Each foot of a toy robot is driven by wheels at the heel and needs something free-running to carry its toe.

Interfaces, from the middle of the foot: a fixed 2 mm steel pin lies across the foot, 5 mm above the floor. Bosses on both sides end 7.2 mm from the middle. The sole, 2 mm above the floor, has an opening 10.8 mm long at its narrowest.

Duty: 0.21 m/s on tables and hard floors, forward and back. When the robot turns, the toe is dragged sideways, and that must not hold it back. The load is usually under 2 N; the robot's whole 3.4 N can rest on one toe when it tips forward. There is dust, and nobody will ever oil it.

We need 400,000 a year, two for each robot.

The pin's height fixes the diameter at 10 mm, which turns at about 400 rpm at full speed. What remains open is how it slides, both on its pin and across the floor.

Acetal suits both. It runs dry on steel, and its hard, slippery tread lets the toe skid sideways in a turn where a rubber one would grip. The bore is 2.12 mm at its tight end and opens to 2.4 mm, partly to draw off the mould's pin, and the loose fit tolerates dust. The hub is 14 mm long, which leaves 0.4 mm between the bosses, and it stands 0.2 mm proud of the rim each side, so only the small hub can rub.

A solid roller would sink and go out of round, so I core it from both ends: a rim a little over 1 mm thick, a 1.4 mm web in the middle, and a thin hub. The tread falls from 10 to 9.8 mm toward its ends, which lets it leave a mould parted round the middle.

CAD program (CadQuery, mm):

```python
"""Toe roller. Z runs along its pin, across the foot; the origin is on the pin's axis at the middle of the foot, 5 mm above the floor."""

import cadquery as cq

PLAY = 0.1  # a side, where mouldings run or slip
SHAFT = 2
ROLLER_D = 10
ROLLER_WIDE = 14


def make_toe_roller():
    r, half, bore = ROLLER_D / 2, ROLLER_WIDE / 2, SHAFT / 2 + PLAY
    upper = [(r - 0.1, half - 0.6), (r - 0.4, half - 0.2), (r - 1.2, half - 0.2), (r - 1.3, 0.7), (bore + 1.2, 0.7), (bore + 1.1, half)]
    lower = [(x, -z) for x, z in reversed(upper)]
    return (
        cq.Workplane("XZ")
        .polyline([(r, 0), *upper, (bore - 0.04, half), (bore + 0.1, -half), *lower])
        .close()
        .revolve(360, (0, 0), (0, 1))
    )


result = make_toe_roller()
```
